Design a stop that is bolted upright to the side of a welding table, so that work on top can be set against it.

- The table's side is 25.4 mm thick. It has 28 mm bores and M24 threads, alternating at 50 mm pitch in both directions, in rows 50, 100 and 150 mm below the table's face. 150 mm either side of the middle, only the row at 100 mm has a hole.
- Standard 28 mm clamping bolts grip through two walls of 25 mm.
- The stop's height above the face must be adjustable, up to at least 200 mm.
- Clamps and pins of the same 28 mm system should fit its upper end.
- A push of 2 kN, square to the stop's face, may act 200 mm above the table.
- The arm under the table passes 238 mm below the face.
- Spatter and knocks are daily use.

20 a year.

The bolts grip two walls of 25 mm, so the stop is 25.4 mm thick. It is sawn from bright C45 flat bar, 88.9 mm wide and 350 mm long, whose faces need no milling. C45 resists dents better than mild steel, and blackening adds no thickness.

A slot 28.8 mm wide takes two bolts 50 mm apart, a 28 mm clamping bolt and an M24 screw bolt, and lets the stop slide 35 mm. The centres of its ends lie 25 and 110 mm above the stop's lower end. The stop stands 190 to 225 mm above the face from the upper two rows or 140 to 175 mm from the lower two. At its lowest it reaches 100 + 110 = 210 mm below the face, and passes the arm by 28 mm, which leaves room for fingers. With the upper centre at 200 mm it would slide 125 mm, but could hang 250 mm below the face, 12 mm too low to pass the arm, and with the bolts in the lower two rows 300 mm: the turning table would drive it into the arm. At the highest setting it stands 225 mm above the face.

There the push acts 250 mm above the upper bolt. Beside the slot 60 mm of width remains: 2,000 × 250 / (60.1 × 25.4² / 6) = 77 MPa.

Two 28 mm holes at 50 mm pitch in the upper end take the system's clamps and pins. Outline and slot edges are broken 0.5 mm.

The part in CadQuery (millimetres):

```python
"""Wide stop, drawn lying flat: X runs up from its lower end, and Z out from the table's side."""

import cadquery as cq

T25 = 25.4
PLATE_BREAK = 0.5
SYSTEM_D = 28
SLOT_W = SYSTEM_D + 0.8
WIDE_STOP = dict(width=88.9, length=350, slot=(25, 110), holes=(275, 325))  # a longer slot would let the stop down into the arm


def work_stop(width, length, slot, holes):
    return (
        cq.Workplane("XY")
        .box(length, width, T25, centered=(False, True, False))
        .pushPoints([(sum(slot) / 2, 0)])
        .slot2D(slot[1] - slot[0] + SLOT_W, SLOT_W)
        .cutThruAll()
        .faces("|Z")
        .edges()
        .chamfer(PLATE_BREAK)
        .faces(">Z")
        .workplane(origin=(0, 0, T25))
        .pushPoints([(x, 0) for x in holes])
        .hole(SYSTEM_D)
    )


result = work_stop(**WIDE_STOP)
```
